The battery in our warehouse vehicle weighs 9 kg and is held down by a flat steel strap across its lid. Strap and lid are both hard, and their heights vary a little, so something has to fill the space between them and keep the battery from rattling.

The lid is 260 mm long in the strap's direction. The strap is 40 mm wide, 270 mm long inside its bends, and lies 3 mm above the lid. Plugs and a handle stand on the lid in front of and behind the strap, so stay within its width. Assume jolts of 1 g upward, which is 88 N. The part should stay with the strap when the battery is changed. Dry indoor use, 200 a year.

A soft strip that is thicker than the space takes up the height differences and stays under pressure. I use 4 mm foam, which the strap squeezes to 3 mm.

The strip is 220 x 36 mm. That keeps it 2 mm inside each edge of the strap and 20 mm short of each end of the lid, well away from the strap's bends. Its area of about 7,900 mm² spreads the 88 N jolt to 0.011 MPa.

It is cut from sheet by laser, which needs no tool at this quantity, with 3 mm corner radii. One face is bonded to the strap, so both lift off together.

CAD program (CadQuery, mm):

```python
"""Strap pad."""

import cadquery as cq

BATTERY = (260, 136, 165)
STRAP_W = 40
STRAP_PAD = 3

pad = (
    cq.Workplane("XY")
    .rect(BATTERY[0] - 40, STRAP_W - 4)
    .extrude(STRAP_PAD + 1)  # squeezed by 1
    .edges("|Z")
    .fillet(3)
)

result = pad
```
